- 6,600 a year, for the wheel axles of a tracked chassis.
- Sits on a turning axle 24.96 mm in diameter, between a 6205 ball bearing and the next piece outboard, and passes the axle nut's clamping force to the bearing's inner ring.
- Datum: the bearing's outboard face. The next piece begins 10 mm out. The axle is 25.01 mm in diameter under the bearing and tapers to 24.96 mm over the first 0.5 mm outside it.
- A 35 x 52 x 7 lip seal stands still around it, from 1 to 8 mm; its main lip runs at 3 mm.
- The inner ring is 33.6 mm across. The outer ring, which doesn't turn, begins at 34.2 mm.
- Up to 270 rpm straight ahead and twice that in a tight turn, in mud and grit, greased on the bearing side. On 4 of the 44 in a chassis the axle stands still and the seal turns.

Grit under a seal lip cuts a groove in soft steel, so the lip gets its own hardened ring, which can be changed without scrapping the axle. It is turned from C45 tube, hardened, and ground where the seal runs, in the bore and on both faces. The faces matter because the nut's force passes through them; if they were out of square they would bend the axle.

The outside is 35 mm for the seal and the length 10 mm to fill the gap. A full 35 mm face would rub on the bearing's outer ring. The inner end therefore narrows to 32 mm, which touches only the inner ring. The taper ends 2 mm out, 1 mm before the lip's track.

The bore is 25 mm, a sliding fit, with a 0.5 mm chamfer at the bearing end, which clears the taper where the axle's 25.01 mm bearing seat ends.

CAD program (CadQuery, mm):

```python
"""Seal collar."""

import cadquery as cq

COLLAR_L = 10
BALL = (25, 52, 15)  # 6205
WHEEL_SEAL = (35, 52, 7)


def section(corners):
    """Half the section of a round piece, from (radius, z) corners."""
    return cq.Workplane("XZ").polyline(corners).close()


def sleeve_nose(r):
    """A seal's running face with its lead-in; the end is small enough to touch only the bearing's inner ring."""
    return [(r - 1.5, 0), (r, 2)]


bore, r = BALL[0] / 2, WHEEL_SEAL[0] / 2
collar = section(
    [(bore, 0.5), (bore + 0.5, 0), *sleeve_nose(r), (r, COLLAR_L), (bore, COLLAR_L)]
).revolve(360, (0, 0, 0), (0, 1, 0))

result = collar
```
